- Link between the shoulder and elbow of a 6 kg welding robot. The axes are parallel, 560 mm apart.
- Datum: the shoulder axis and the link's inner face, with the elbow upward.
- Shoulder reducer output: 130 mm spigot, 4 mm into the face, six M12 threads on 96 mm. Elbow output: 110 mm, 4 mm, six M10 on 80 mm. Their screws enter from the outer side. Both reducers hold grease.
- A 198 mm plastic cover closes each hub's outer side, with four M4 screws on 180 mm.
- Stop pins stand out of the inner face: 25 mm at (-47, +101) from the shoulder; 16 mm at (+73, -55) from the elbow. The larger takes 12.3 kN, 14.5 mm off the face.
- 930 N m at the shoulder when accelerating. 47 kg hangs beyond the elbow, in a plane 103 mm inside the inner face.
- Five leads, 6 to 10 mm, pass from joint to joint, protected. A welding lead and a gas hose are clipped outside.
- 100 a year.

The link bends, twists and hides cables, so it should be a light closed box. Sand-cast A356 gives that in one piece with both hubs.

At its narrowest the section is 148 x 66 mm with 7 mm walls. With its rounded corners it has about 81 cm³, on which 930 N m gives some 11 MPa. The side load twists it with 47 x 9.81 x 0.14 = 65 N m, under 1 MPa in a closed section.

Each hub is 212 mm across, with a 14 mm floor between reducer and screw heads. Its outer side is open, 166 mm wide, for the screws and for the core. An O-ring recess and a central grease plug close each floor.

The larger pin sits 45 mm deep in a solid boss, where its push gives about 65 MPa at the mouth.

The leads pass through two 50 mm ports near the middle of the section's width, where bending stress is low. The box bows to one side between the hubs. Hubs and bores are machined from 3 mm of stock.

CAD program (CadQuery, mm):

```python
"""Upper arm. The shoulder axis is the y axis, and the elbow lies up z. The inner face is at y = -103 and looks to +y; seen from the outer side, x runs to the right."""

import math
import cadquery as cq

PITCH = {3: 0.5, 4: 0.7, 5: 0.8, 6: 1, 8: 1.25, 10: 1.5, 12: 1.75, 14: 2, 16: 2}  # ISO 261 coarse
TAP_DRILL = {3: 2.5, 4: 3.3, 5: 4.2, 6: 5, 8: 6.8, 10: 8.5, 12: 10.2, 14: 12, 16: 14}
CLEAR = {3: 3.4, 4: 4.5, 5: 5.5, 6: 6.6, 8: 9, 10: 11, 12: 13.5, 16: 17.5}  # ISO 273 medium
LEAD = 0.5  # lead-in chamfer of seats and spigots
DRAFT = 2  # degrees, on castings
STOCK = 3  # machining stock on castings
PRESSED = {4: 3.98, 5: 4.98, 6: 5.98, 12: 11.97, 16: 15.97, 20: 19.97, 25: 24.97}  # reamed holes that grip an m6 pin
MARK, MARK_DEPTH = 2, 1.6  # two spots across each joint line up at its zero, within half a turn of the motor, whose encoder gives the rest
UPPER_ARM = 560
SHOULDER_GEAR = (130, 96, 6, 12, 4)  # out_d, out_pcd, out_count, out_screw, pilot
ELBOW_GEAR = (110, 80, 6, 10, 4)
CORD = 2
CORD_SEAT = 1.6
HUB_CORD = 40
GREASE_PLUG = 8
SHOULDER_STOP = (25, 45, 112, -25)  # pin, seat, pin_r, pin_at; angles from upright
ELBOW_STOP = (16, 36, 91, 127)
ARM_IN, ARM_OUT, ARM_FLOOR, ARM_THICK, ARM_WALL = -103, -178, -121, 66, 7
ARM_MID = (ARM_IN + ARM_OUT) / 2
ARM_ROWS = [(0, -88, 80), (80, -118, 46), (160, -141, 12), (240, -150, -2), (320, -149, 4), (400, -138, 24), (480, -117, 52), (560, -88, 80)]
HUB_D = 212
HUB_MOUTH = 166
HUB_COVER_PCD = 180
HUB_COVER_SCREWS = 4
HARNESS_HOLE, HARNESS_IN, HARNESS_OUT = 50, (-72, 190), (-45, 432)
ARM_HOLD_PCD, ARM_HOLD_SINK = 146, (14, 6)  # sunk screws through the hubs' floors hold the casting on the mill
CLIP_AT = (-22, 174)
WAYS = {"+X": (1, 0, 0), "-X": (-1, 0, 0), "+Y": (0, 1, 0), "-Y": (0, -1, 0), "+Z": (0, 0, 1), "-Z": (0, 0, -1)}


def seat(x, y, z, way="+Z", across=None):
    """A plane on a face: its z looks out of the face."""
    across = across or {"+Y": "-X"}.get(way, "+X")
    return cq.Plane((x, y, z), WAYS[across], WAYS[way])


def polar(r, angle):
    """A point at an angle from upright, as (along, up)."""
    return r * math.sin(math.radians(angle)), r * math.cos(math.radians(angle))


def ring(place, pcd, count):
    """A bolt circle, which straddles the place's x axis."""
    return cq.Workplane(place).polarArray(pcd / 2, 180 / max(count, 4), 360, count)


def outline(points):
    """A sketch through corners (u, v), or (u, v, radius) where they are rounded."""
    sketch = cq.Sketch().polygon([p[:2] for p in points + points[:1]])
    for u, v, radius in (p for p in points if len(p) > 2):
        sketch = sketch.vertices(cq.selectors.NearestToPointSelector((u, v, 0))).fillet(radius).reset()
    return sketch


def spun(points, place):
    """Revolves (radius, z) or (radius, z, fillet) corners about the place's z."""
    upright = cq.Plane(place.origin, place.xDir, place.yDir * -1)
    return cq.Workplane(upright).placeSketch(outline(points)).revolve(360, (0, 0, 0), (0, 1, 0))


def turned(profile, place):
    """Revolves (diameter, z) corners about the place's z."""
    return spun([(d / 2, z) for d, z in profile], place)


def drill(places, d, depth):
    return places.circle(d / 2).extrude(-depth)


def bore(place, d, depth):
    """An H7 seat with its lead-in."""
    return turned([(0, 0), (d + 2 * LEAD, 0), (d, -LEAD), (d, -depth), (0, -depth)], place)


def section(z, u0, u1, v0, v1, full):
    """A link's section, parted at its middle v with draft to both sides. full: 2 is an ellipse, 6 nearly square."""
    u, v, half, high, lean = (u0 + u1) / 2, (v0 + v1) / 2, (u1 - u0) / 2, (v1 - v0) / 2, math.tan(math.radians(DRAFT))
    unit = [polar(1, 90 - 15 * k) for k in range(13)]
    unit = [(a / size, b / size) for a, b in unit for size in [(abs(a) ** full + abs(b) ** full) ** (1 / full)]]
    edges = []
    for side in (1, -1):
        points = [(u + side * a * (half - lean * high * b), v + side * b * high) for a, b in unit]
        step = math.dist(*points[:2])
        edges.append(cq.Edge.makeSpline(
            [cq.Vector(x, y, z) for x, y in points],
            tangents=[cq.Vector(-side * lean, way * side, 0) * step for way in (1, -1)],
            parameters=[float(k) for k in range(13)],
            scale=False,
        ))
    return cq.Wire.assembleEdges(edges)


def stop_pin(stop, z):
    """A stop pin's diameter, its depth and its place, about the joint at z."""
    pin, deep, pin_r, pin_at = stop
    along, up = polar(pin_r, pin_at)
    return pin, deep, seat(along, ARM_IN, z + up, "+Y")


ARM_HUBS = [(0, SHOULDER_GEAR), (UPPER_ARM, ELBOW_GEAR)]
HUB_CASTINGS = [seat(0, ARM_OUT, 0, "-Y", "-Z"), seat(0, ARM_OUT, UPPER_ARM, "-Y", "+Z")]  # seams away from the link
ARM_PINS = [stop_pin(SHOULDER_STOP, 0), stop_pin(ELBOW_STOP, UPPER_ARM)]
ARM_HOLDS = [seat(x, ARM_IN, z + up, "+Y") for z in (0, UPPER_ARM) for x, up in [polar(ARM_HOLD_PCD / 2, angle) for angle in (60, 180, 300)]]
ARM_PORTS = [seat(x, ARM_IN, z, "+Y") for x, z in (HARNESS_IN, HARNESS_OUT)]
CLIP_SEAT = seat(CLIP_AT[0], ARM_IN, CLIP_AT[1], "+Y")
MARKS = [seat(0, ARM_IN - 8, 1 - HUB_D / 2, "-Z"), seat(0, ARM_IN - 8, UPPER_ARM + HUB_D / 2 - 1)]


def arm_loft(wall):
    half = ARM_THICK / 2 - wall
    wires = [section(z, x0 + wall, x1 - wall, ARM_MID - half, ARM_MID + half, 4) for z, x0, x1 in ARM_ROWS]
    return cq.Workplane(obj=cq.Solid.makeLoft(wires))


def upper_arm_pattern():
    depth, r = ARM_IN - ARM_OUT, HUB_D / 2
    arm = arm_loft(0)
    for hub in HUB_CASTINGS:
        arm = arm.union(spun([(0, STOCK), (r - 1.5, STOCK, 9), (r, -depth / 2, 100), (r - 1.5, -depth - STOCK, 4), (0, -depth - STOCK)], hub))
    # the inside corners where the link runs into the hubs
    arm = arm.edges().filter(lambda e: e.geomType() == "BSPLINE" and abs(e.Center().z - UPPER_ARM / 2) > 100).fillet(8)
    shoulder_pin, _, shoulder_place = ARM_PINS[0]
    for boss, r in ((shoulder_place, shoulder_pin / 2 + 11), (CLIP_SEAT, 10)):
        arm = arm.union(spun([(0, STOCK), (r, STOCK, 2), (r + 1, -11), (0, -11)], boss))
    return arm


def upper_arm_room():
    floor, r = ARM_OUT - ARM_FLOOR + 2, HUB_D / 2 - 10
    room = arm_loft(ARM_WALL)
    for hub in HUB_CASTINGS:
        room = room.cut(drill(cq.Workplane(hub), 2 * r - 12, 80))
    mouth = HUB_MOUTH / 2 - STOCK
    for hub in HUB_CASTINGS:
        room = room.union(spun([(0, STOCK + 1), (mouth, STOCK + 1), (mouth, -15), (r, -15, 6), (r, floor, 6), (0, floor)], hub))
    for pin, deep, place in ARM_PINS:
        room = room.cut(spun([(0, 0), (pin / 2 + 10, 0), (pin / 2 + 8, -deep - 9, 4), (0, -deep - 9)], place))
    return room


arm = upper_arm_pattern().cut(upper_arm_room())

# takes the casting's stock off both faces
arm = arm.intersect(cq.Workplane("XZ", origin=(0, ARM_IN, UPPER_ARM / 2)).rect(900, 900).extrude(ARM_IN - ARM_OUT))

for z, (out_d, out_pcd, out_count, out_screw, pilot) in ARM_HUBS:
    hub, inner, floor = seat(0, ARM_OUT, z, "-Y"), seat(0, ARM_IN, z, "+Y"), seat(0, ARM_FLOOR, z, "-Y")
    arm = arm.cut(bore(inner, out_d, pilot))
    arm = arm.cut(drill(cq.Workplane(seat(0, ARM_IN - pilot, z, "+Y")), HUB_CORD + 2 * CORD, CORD_SEAT))
    arm = arm.cut(bore(hub, HUB_MOUTH, 17))
    arm = arm.cut(cq.Workplane(floor).circle((out_pcd + 26) / 2).extrude(5))
    arm = arm.cut(drill(ring(floor, out_pcd, out_count), CLEAR[out_screw], 20))
    arm = arm.cut(drill(cq.Workplane(floor), GREASE_PLUG, 20))
    # blind threads, drilled three pitches deeper
    arm = arm.cut(drill(ring(hub, HUB_COVER_PCD, HUB_COVER_SCREWS), 4, 8))
    arm = arm.cut(drill(ring(hub, HUB_COVER_PCD, HUB_COVER_SCREWS), TAP_DRILL[4], 8 + 3 * PITCH[4]))

for pin, deep, place in ARM_PINS:
    arm = arm.cut(drill(cq.Workplane(place), PRESSED[pin], deep))

wide, deep = ARM_HOLD_SINK
for hold in ARM_HOLDS:
    arm = arm.cut(turned([(0, 0), (wide, 0), (wide, -deep), (CLEAR[6], -deep - 0.3 * (wide - CLEAR[6])), (CLEAR[6], -22), (0, -22)], hold))

for mark in MARKS:
    arm = arm.cut(turned([(0, 1), (MARK, 1), (MARK, 0.3 * MARK - MARK_DEPTH), (0, -MARK_DEPTH)], mark))

arm = arm.cut(drill(cq.Workplane(CLIP_SEAT), 5, 18))
for port in ARM_PORTS:
    arm = arm.cut(drill(cq.Workplane(port), HARNESS_HOLE, 20))

result = arm
```
